This is the moving member of a vertical lift that carries a robot's upper body. Heights are from its lowest screw row, depths from the face of the spacers it is screwed to.

- Two spacers, each 44 mm wide, centred 47.5 mm to either side. Each has M5 screws 32 mm apart, in rows at 0, 36, 80 and 116 mm.
- A ball-nut bracket between them, flush with the spacers: M5 threads 18 mm to either side, at 43 and 56 mm.
- On top, at 418 mm, a plate with four 5.5 mm holes, 73 mm to either side, 5 and 31 mm forward.
- Two cables, 7 and 6.5 mm thick, rise in front and enter the plate's 22 mm bore, centred 1 mm behind the spacers' face.
- A cable clip needs an M4 thread at 228 mm, 42 mm to the robot's left.
- Load: 300 N down; 60 N level, 580 mm above the top; 90 N level, 200 mm above it.
- Room: 160 mm wide, from 3 mm behind to 45 mm forward.
- One a year.

The level forces bend this part above the upper screw row: 60 × 0.882 + 90 × 0.502 = 98 N m. A flat 10 mm plate would survive but flex. A channel of 156 × 40 mm with 10 mm walls has about 18 times its stiffness in the same room, and sees only 98,000 / 7,000 = 14 MPa at its weakest section, through the screw holes.

I saw it from 6063-T6 channel, 438 mm long. The legs point forward, and the cables run between them. Their 10 mm thickness also takes the top plate's M5 threads endways. But uncut they would leave the heads of the outer spacer screws only 68 − 63.5 − 4.25 = 0.25 mm of room, which the channel's inner corner radius and tolerance can use up. So these eight holes have spot faces 10 mm wide, level with the web, which give the heads 0.75 mm. They cut 0.5 mm into the legs, from the tips down; the 14 MPa allows for that.

Sawn channel is not flat enough for guide blocks, so a seat is milled 1 mm deep over the lowest 153 mm; spacers and nut bracket share it. The web would block the plate's bore, so a round-ended notch, 24 mm wide and 36 mm deep, lets the cables through at the top.

The model, in CadQuery:

```python
"""Slide. Zero is at its lower end and its back: 20 mm below the lowest screw row and 1 mm behind the spacers' face.
x runs to the robot's left, y backward, z up. Names that end in _Z hold heights above the floor, with the lift at its zero."""

import cadquery as cq

PITCH = {3: 0.5, 4: 0.7, 5: 0.8, 6: 1, 8: 1.25, 10: 1.5}  # ISO metric coarse
CORE = {3: 2.5, 4: 3.3, 5: 4.2, 6: 5, 8: 6.8, 10: 8.5}  # tapping drills
CLEAR = {3: 3.4, 4: 4.5, 5: 5.5, 6: 6.6, 8: 8.4, 10: 10.5}  # ISO 273
CHANNEL_T = 10
RAIL_X = 47.5
CARRIAGE_PITCH = (36, 32)
CARRIAGES_Z = (550, 630)
SPACER_L = 152
SLIDE_SEAT = 1
SPOT_FACE_D = 10  # room for the heads of the outer spacer screws, beside the legs
SLIDE_W, SLIDE_DEEP, SLIDE_Z, SLIDE_SCREWS, SLIDE_NOTCH = 156, 40, (512, 950), [(73, -6), (73, -32)], (24, 36)
NUT_Z = 555
NUT_BRACKET_SCREWS = [(18, 20), (18, 33)]
CLIP_SCREW_X = 42
SLIDE_CLIP_Z = 760
SIDES = (1, -1)


def pair(points):
    return [(s * x, y) for s in SIDES for x, y in points]


def tap_tool(m, depth):
    """A hole that is tapped to m, over a pilot hole that runs on and ends in the drill's point."""
    r, pilot, end = m / 2, CORE[m] / 2, -depth - 3 * PITCH[m]
    profile = [(0, 0), (r, 0), (r, -depth), (pilot, -depth), (pilot, end), (0, end - 0.3 * CORE[m])]
    return cq.Workplane("XZ").polyline(profile).close().revolve(360, (0, 0), (0, 1)).val()


SLIDE_L = SLIDE_Z[1] - SLIDE_Z[0]
CARRIAGE_HOLES = [(i * CARRIAGE_PITCH[1] / 2, z + j * CARRIAGE_PITCH[0] / 2) for z in CARRIAGES_Z for i in SIDES for j in SIDES]
SLIDE_FIXINGS = pair(
    [(RAIL_X + x, z - SLIDE_Z[0]) for x, z in CARRIAGE_HOLES]
    + [(x, NUT_Z + z - SLIDE_Z[0]) for x, z in NUT_BRACKET_SCREWS]
)


def make_slide():
    outer, inner = SLIDE_W / 2, SLIDE_W / 2 - CHANNEL_T
    slide = (
        cq.Workplane("XY")
        .polyline([
            (outer, 0), (outer, -SLIDE_DEEP), (inner, -SLIDE_DEEP), (inner, -CHANNEL_T),
            (-inner, -CHANNEL_T), (-inner, -SLIDE_DEEP), (-outer, -SLIDE_DEEP), (-outer, 0),
        ])
        .close()
        .extrude(SLIDE_L)
    )
    slide = slide.cut(cq.Workplane("XY").box(SLIDE_W, 2 * SLIDE_SEAT, SPACER_L + 1, centered=(True, True, False)))

    # way of the cables to the top plate's bore
    notch = cq.Workplane("XZ").center(0, SLIDE_L).slot2D(2 * SLIDE_NOTCH[1], SLIDE_NOTCH[0], 90).extrude(CHANNEL_T)
    slide = slide.cut(notch)

    slide = slide.cut(cq.Workplane("XZ").pushPoints(SLIDE_FIXINGS).circle(CLEAR[5] / 2).extrude(CHANNEL_T))

    # spot faces, from the legs' tips down to the web
    spot_faces = (
        cq.Workplane("XZ")
        .workplane(offset=CHANNEL_T)
        .pushPoints(pair([(RAIL_X + x, z - SLIDE_Z[0]) for x, z in CARRIAGE_HOLES if x > 0]))
        .circle(SPOT_FACE_D / 2)
        .extrude(SLIDE_DEEP - CHANNEL_T)
    )
    slide = slide.cut(spot_faces)

    clip_hole = cq.Workplane("XZ").center(CLIP_SCREW_X, SLIDE_CLIP_Z - SLIDE_Z[0]).circle(4 / 2).extrude(CHANNEL_T)
    slide = slide.cut(clip_hole)

    tool = tap_tool(5, 12)
    for x, y in pair(SLIDE_SCREWS):
        slide = slide.cut(cq.Workplane(obj=tool.translate(cq.Vector(x, y, SLIDE_L))))
    return slide


result = make_slide()
```
